Two of these hinges join a sheet-steel cover to the end wall of a switch box, so 2,400 are needed a year. Each turns on a bar left in the cover's lip: 5.5 mm high and 1.5 mm thick, below a slot 16.2 mm wide and 2.8 mm high. Taking the bar's centre as datum, the wall's flat outer face lies 4.75 mm toward the box and runs down past the bar. The cover swings through 110° and is then held by stays. A 60 N push at a corner of its open edge can put about 300 N on one hinge. Use is indoors and occasional.

A strip curled round the bar needs no pin and no second leaf. It is 1.5 mm S355, laser cut, curled, spot welded to the wall and painted with it.

The bar's diagonal is √(5.5² + 1.5²) = 5.7 mm. The curl's bore is 6.5 mm, so the bar turns inside it with 0.4 mm to spare all round. The curl covers three quarters of a turn; the strip passes through the slot above the bar and ends below it.

The outer radius is 4.75 mm, which brings the back of the straight leg flush with the wall. The leg is 18 mm long and gives the welding electrodes a flat. Its 15 mm width leaves 0.6 mm at each end of the slot.

At 300 N and a 4 mm lever, bending is 1200 / (15 × 1.5² / 6) = 213 MPa, below the 355 MPa yield.

CAD program (CadQuery, mm):

```python
"""Hinge. A tab curled three quarters round the bar under the cover's slot."""

import cadquery as cq

SHEET = 1.5
LENGTH = 478
END = LENGTH / 2
COVER_L = 492
HINGE_W = 15
HINGE_Y = (SHEET - COVER_L) / 2
CURL = -HINGE_Y - END - 2 * SHEET

hinge = (
    cq.Workplane("YZ")
    .moveTo(CURL, -18)
    .lineTo(CURL, 0)
    .threePointArc((-CURL, 0), (0, -CURL))
    .lineTo(0, -CURL - SHEET)
    .threePointArc((-CURL - SHEET, 0), (CURL + SHEET, 0))
    .lineTo(CURL + SHEET, -18)
    .close()
    .extrude(HINGE_W / 2, both=True)
)

result = hinge
```
